This sheet is stacked to make the stator of an eight-pole servo motor. The stack is also the motor's outer wall, clamped between two castings.

- Twelve teeth, each wound in place with 62 turns of 0.8 mm wire; the winding needle needs a 2.5 mm way in.
- Rotor 72.6 mm across, with a running gap of 0.7 mm.
- Up to 0.7 mWb through a tooth over 52 mm of stack, at 200 Hz.
- Outline flush with the castings: 126 mm across, each flat 80 mm wide.
- M8 screw heads, 13 mm across, pass along the outside at 45 degrees to the flats, on a 130 mm circle.
- Four M6 tie screws at (-33, 56) from the axis and at each quarter turn. Two opposite ones run inside 8 mm spring pins that align the sheets.
- 960,000 a year.

At 960,000 a year the sheet comes from a progressive die, in 0.5 mm M400-50A, an ordinary grade that suits 200 Hz.

The bore is 74 mm: 72.6 plus the gap on both sides. Each tooth is 10.5 mm wide, so 0.7 mWb over 10.5 x 52 mm gives 1.3 T, below saturation. The slots open 2.5 mm wide for the needle and reach out to 50.8 mm from the axis.

The corners are cut back to leave 6.8 mm round each M8 axis, 0.3 mm more than the head. A tooth lies behind each cut, not a slot, so about 8 mm of iron remains between the channel and the nearest slot corner.

All four tie holes are 8 mm. They fit the pins and leave 1 mm round a bare M6 screw, with at least 2.6 mm of steel to the outer edge.

CAD program (CadQuery, mm):

```python
"""Stator lamination."""

import math
import cadquery as cq

SIDE = 126
HALF = SIDE / 2
FLAT = 80
EDGE_R, ROOT_R = 3, 6.8
CHANNEL = 38.8  # the flanks lean in to this corner, so that an M8 head passes along the body with 0.3 to spare
QUARTERS = (0, 90, 180, 270)
TIE = (-33, 56)
DOWEL_D = 8
SHEET = 0.5
BORE_D, SLOTS, TOOTH = 74, 12, 10.5
SLOT_PITCH = 360 / SLOTS
SLOT_MOUTH, SLOT_IN, SLOT_OUT, SLOT_R, TIP_R = 2.5, 38.5, 50.8, 1, 0.5


def turned_by(point, angle):
    """A point of the cross section, turned about the shaft."""
    x, y = point
    c, s = math.cos(math.radians(angle)), math.sin(math.radians(angle))
    return (x * c - y * s, x * s + y * c)


def slope(length, angle):
    return length * math.tan(math.radians(angle))


TIES = [turned_by(TIE, a) for a in QUARTERS]


def prism(corners, height):
    """A prism on a closed outline through (u, v) or (u, v, corner radius)."""
    body = cq.Workplane("XY").polyline([c[:2] for c in corners]).close().extrude(height)
    for u, v, r in [c for c in corners if len(c) == 3]:
        body = body.edges(cq.selectors.NearestToPointSelector((u, v, height / 2))).fillet(r)
    return body


def cross(height):
    """The body, with its cross section."""
    quarter = [(CHANNEL, CHANNEL, ROOT_R), (FLAT / 2, HALF, EDGE_R), (-FLAT / 2, HALF, EDGE_R)]
    return prism([(*turned_by((x, y), angle), r) for angle in QUARTERS for x, y, r in quarter], height)


def flank(x):
    """Half the width of a slot that lies along +x."""
    return slope(x, SLOT_PITCH / 2) - TOOTH / 2 / math.cos(math.radians(SLOT_PITCH / 2))


def mirrored(half):
    return half + [(x, -y, *r) for x, y, *r in half[::-1]]


SLOT = mirrored([(BORE_D / 2 - 1.5, SLOT_MOUTH / 2), (SLOT_IN, SLOT_MOUTH / 2, 0.3), (SLOT_IN, flank(SLOT_IN), TIP_R), (SLOT_OUT, flank(SLOT_OUT), SLOT_R)])
blank = cross(SHEET)
slot = prism(SLOT, SHEET)

sheet = blank.cut(cq.Workplane("XY").circle(BORE_D / 2).extrude(SHEET))
for i in range(SLOTS):
    sheet = sheet.cut(slot.rotate((0, 0, 0), (0, 0, 1), i * SLOT_PITCH))
sheet = sheet.cut(cq.Workplane("XY").pushPoints(TIES).circle(DOWEL_D / 2).extrude(SHEET))

result = sheet
```
